A motor's phase lead must end in a solid contact under a circuit board, so that the board can be taken off without a soldering iron. Measured down from the board's underside, a motor housing floor lies at 13 mm and has a 6.5 mm port through which the finished lead end is threaded; the lead has a tinned conductor 3.0 mm across, and an M3 screw from above reaches 3.9 mm down. A plastic comb holds the piece against turning, with a flat face 2.5 mm from the screw's axis between 3 and 6 mm down. It carries 40 A, with short peaks of 57 A, in a dry housing, and 36 are needed a year.

The port limits the diameter, so I turn the terminal from 6 mm brass, which cuts cleanly and conducts well enough over 12 mm. The lower end has a cup 3.8 mm wide and 4.5 deep, leaving 0.4 mm of solder round the conductor. The upper end is tapped M3, 6.2 mm deep, so the screw cannot bottom. Between the two holes 1.3 mm stays solid as drawn, less 0.75 mm at the axis for the point of the tapping drill. An ordinary drill's point in the cup, 1.1 mm long, would break through, so the cup's floor is cut flat with an end mill. The 0.55 mm left keeps solder out of the thread.

The thinnest ring, round the cup, has 16.9 mm², so 57 A gives 3.4 A/mm². A milled flat 2.3 mm from the axis meets the comb and takes the tightening torque in place of the soldered joint. It is 3.4 mm long, so its ends also hold the terminal at its height. Over the thread it leaves 0.8 mm of wall. The brass stays bare, because it takes solder without plating.

The model, in CadQuery:

```python
"""Phase terminal. Soldered on its lead before the stator goes in. The drive board is screwed onto it, and comes off again without an iron.
z runs up along the screw's axis, and the board's underside lies at z = 90."""

import cadquery as cq

CAN_END = 90
TERMINAL_D, TERMINAL_Z, TERMINAL_CUP, TERMINAL_THREAD, TERMINAL_FLAT, TERMINAL_NECK = 6, 78, (3.8, 4.5), 6.2, 2.3, (83.6, 87)  # the cup takes a tinned conductor of 3.0

cup, depth = TERMINAL_CUP
terminal = (
    cq.Workplane("XY", origin=(0, 0, TERMINAL_Z))
    .circle(TERMINAL_D / 2)
    .extrude(CAN_END - TERMINAL_Z)
    .faces("<Z").edges().chamfer(0.3)
    .faces(">Z").edges().chamfer(0.2)
    .faces(">Z").workplane().hole(3, TERMINAL_THREAD)
    .faces("<Z").workplane().hole(cup, depth)
)

z0, z1 = TERMINAL_NECK
neck = cq.Workplane("XY", origin=(0, TERMINAL_FLAT, z0)).box(
    2 * TERMINAL_D, TERMINAL_D - TERMINAL_FLAT, z1 - z0, centered=(True, False, False)
)

result = terminal.cut(neck)
```
